- Closes one side of a robot's wrist fork and keeps a bearing in it. The datum is the fork's outer face on that side.
- Bearing: 25 × 37 × 7, free to slide in a 37.02 mm bore; its outer face lies 6.5 inside the datum. The inner ring turns with a 25 mm journal that ends level with it. The actuator opposite holds the journal lengthwise.
- Fork: four M3 threads, 7 deep, on a 56 circle at 45°. Its end is rounded to 62 mm diameter round the wrist axis.
- On the opposite side an actuator's flange shows: 62 mm, 4.5 thick, its edge rounded by 1.5. The two should look a pair.
- Load: up to 50 N along the axis, when hand and load hang sideways.
- Hands and crates brush past it. 100 a year.

A lid with a spigot is a turned part, here from 6061 bar, anodised like the rest of the arm.

The spigot is 5.5 mm long and stops the bearing from wandering out. At 6.5 mm it would reach just to the bearing and leave no play: turned 0.2 mm too long, it would press on the outer ring with the pull of all four screws, and the balls would take it. At 5.5 mm the bearing has 1 mm to slide and still can't leave its bore. The spigot is 36.9 mm outside and slips into the bore without binding. Inside it's bored to 32 mm, so it can touch the outer ring only; the inner ring and journal turn free of it.

The disc is closed, which keeps crumbs out of the bearing. It's 62 mm across and 4.5 thick, the same as the actuator's flange opposite, with a 1.5 mm bevel where that has a round, and it ends flush with the fork's round. The rim then catches on no passing crate, but screw heads on the flat would. A 5.7 mm button head reaches 30.85 mm from the axis and the flat ends at 29.5, so each head would hang 1.35 mm over the bevel and stand 1.65 proud. Each hole therefore has a 6 mm counterbore from outside, 1.4 deep; the head sits on full metal, which reaches 30.9 mm there, and stands only 0.25 proud. The counterbore itself reaches 31 mm, just to the rim, so it must end within the 1.5 mm bevel: deeper, it would leave a wall of no thickness. Where it opens through the bevel, the cutter leaves sharp edges, and the model shows them so; for the hands' sake the shop must break them lightly before the cap is anodised. Four M3 × 8 screws hold it. At 50 N they carry 12.5 N each, so the threads that the fork offers are ample.

CAD program (CadQuery, mm):

```python
"""Wrist cap. Holds the idler bearing in; z = 0 is its seat."""

import cadquery as cq

CLEAR = {2: 2.4, 2.5: 2.9, 3: 3.4, 4: 4.5, 5: 5.5, 6: 6.6, 8: 9}
HEAD_BORE = {2.5: 5, 3: 6, 4: 7.5, 5: 9.5, 6: 11, 8: 14}
ACTUATOR_FLANGE = 4.5
IDLER_BEARING = (25, 37, 7)


def turned(profile):
    """The solid of a half section: diameter, z."""
    return cq.Workplane("XZ").polyline([(d / 2, z) for d, z in profile]).close().revolve(360, (0, 0, 0), (0, 1, 0))


d = 50
part = turned([(0, -ACTUATOR_FLANGE), (d + 9, -ACTUATOR_FLANGE), (d + 12, 1.5 - ACTUATOR_FLANGE), (d + 12, 0), (IDLER_BEARING[1] - 0.1, 0), (IDLER_BEARING[1] - 0.1, 5), (IDLER_BEARING[1] - 1.1, 5.5),
               (32, 5.5), (32, 0), (0, 0)])  # the spigot ends 1 short of the bearing, which must be free to slide
part = (
    part.faces("<Z").workplane(origin=(0, 0, -ACTUATOR_FLANGE))
    .polarArray((d + 6) / 2, 45, 360, 4)
    .cboreHole(CLEAR[3], HEAD_BORE[3], 1.4)  # from outside; they end within the bevel, where the shop breaks their sharp edges
)

result = part
```
